Please design the fork that holds a front caster wheel of a robotic mower and joins it to the swivel stem.

Heights are from the ground, and the swivel axis is the datum. The wheel is 66 mm in diameter. With its washers it is 33.2 mm wide over the hub. Its axle, 5.96 mm in diameter, lies 18 mm behind the swivel axis at 33 mm height. The stem is steel, 8 mm in diameter and plain, for a press fit. It must be held fast from 68 to 79 mm, where a collar sits on the fork. Screw heads hang from the chassis at 19 mm radius, down to 77.8 mm, and the fork turns under them.

The worst load is 75 N, when the mower tips onto one wheel, with knocks from the side. Wet grass wraps round everything here. The yearly need is 40,000.

Two legs and a crown in one moulding carry the wheel. PA6 with 30 % glass gives the stiffness that keeps the legs parallel under side knocks.

The legs are 3.5 mm thick and stand 33.8 mm apart at the axle, which leaves the hub and washers 0.6 mm in all. Their holes are 5.9 mm, so they grip the 5.96 mm axle. One side pin in the mould forms both, in line.

The crown's underside is at 69.5 mm, 3.5 mm over the wheel. A boss 15 mm across holds the stem. It drops to 68 mm and still clears the wheel by over 3 mm, so the stem sits 11 mm deep. Its hole narrows from 8.02 mm near both ends to 7.91 mm in the middle, and grips the plain stem over about 8.7 mm of that depth.

The load acts 18 mm behind the stem and bends the crown by 75 × 18 = 1,350 N mm. One rib therefore runs back from the boss and another across to both legs. They end at 76 mm, under the screw heads.

The part in build123d (millimetres):

```python
"""Caster fork."""

import math
from build123d import *

WALL = 3
TRAY_Z = 84
FRONT_Z = 127
TRAIL = 18
CASTER_R = 33
CASTER_TOP = 110
DROP = 8
FORK_GAP = 16.9
FORK_LEG = 3.5
AXLE_BORE = 5.9


def oblong(w, l, r=0, at=(0, 0)):
    with BuildSketch() as sketch:
        with Locations(at):
            RectangleRounded(w, l, r) if r else Rectangle(w, l)
    return sketch.sketch


def figure(*points, on=Plane.XZ):
    """A polygon on a plane: as a rule half a section (radius, height)."""
    return Face(Wire.make_polygon([on.from_local_coords(p) for p in points]))


def block(sketch, z0, z1, draft=1.0):
    """The sketch drawn from z0 to z1, narrowing by the draft."""
    face = sketch.faces()[0]
    face = (face if face.normal_at().Z * (z1 - z0) > 0 else -face).translate((0, 0, z0))
    return Solid.extrude_taper(face, (0, 0, z1 - z0), draft) if draft else Solid.extrude(face, (0, 0, z1 - z0))


def post(d, z0, z1, draft=1.0):
    """A round post or hole of diameter d at z0, narrowing toward z1 by the draft."""
    foot, h = Plane((0, 0, z0), x_dir=(1, 0, 0), z_dir=(0, 0, z1 - z0)), abs(z1 - z0)
    return Solid.make_cone(d / 2, d / 2 - h * math.tan(math.radians(draft)), h, foot) if draft else Solid.make_cylinder(d / 2, h, foot)


def hole(d, z0, z1, draft=0.6, lead=0.4):
    """A hole from its mouth at z0, with a lead-in, narrowing by the draft."""
    way, end = math.copysign(lead, z1 - z0), d / 2 - (abs(z1 - z0) - lead) * math.tan(math.radians(draft))
    return Solid.revolve(figure((0, z0), (d / 2 + lead, z0), (d / 2, z0 + way), (end, z1), (0, z1)), 360, Axis.Z)


def rib(a, b, z0, z1, t=2.0):
    """A straight rib from a to b, t thick at its root z0."""
    middle, angle = ((a[0] + b[0]) / 2, (a[1] + b[1]) / 2, 0), math.degrees(math.atan2(b[1] - a[1], b[0] - a[0]))
    return block(oblong(math.dist(a, b), t), z0, z1, 0.6).rotate(Axis.Z, angle).translate(middle)


def put(solid, places, mode=Mode.ADD):
    """Adds the feature to the piece at each place."""
    with Locations(*places):
        add(solid, mode=mode)


def cut(solid, places=((0, 0),)):
    put(solid, places, Mode.SUBTRACT)


STEM = (2 * CASTER_R + 2, TRAY_Z - WALL - 2, TRAY_Z - WALL, CASTER_TOP + DROP, FRONT_Z - 3)  # foot, collar, journal, groove, top

crown, top, outer = 2 * CASTER_R + 3.5, STEM[1], FORK_GAP + FORK_LEG
with BuildPart() as fork:
    with BuildSketch(Plane.YZ):
        with BuildLine():
            foot = CenterArc((TRAIL, CASTER_R), 9, 210, 150)
            Polyline(foot @ 1, (TRAIL + 9.7, crown), (TRAIL + 9.6, crown + FORK_LEG), (-9.9, crown + FORK_LEG), (-10, crown), foot @ 0)
        make_face()
    extrude(amount=outer + 1, both=True)
    add(block(oblong(2 * outer + 0.3, 80), 20, crown + 5, 0.6), mode=Mode.INTERSECT)
    cut(block(oblong(2 * FORK_GAP + 0.3, 80), 20, crown, 0.6))
    add([post(15, crown, top), post(15, crown, crown - 1.5)])
    add([rib((-19, 0), (19, 0), crown + FORK_LEG, top - 3, 2.4), rib((0, 0), (0, TRAIL + 7), crown + FORK_LEG, top - 3, 2.4)])
    cut(hole(8.02, top, crown + 4).fuse(post(8.02, crown - 1.5, crown + 4, 0.6)))
    cut(post(AXLE_BORE, -25, 25, 0).rotate(Axis.Y, 90), [(0, TRAIL, CASTER_R)])

result = fork.part
```
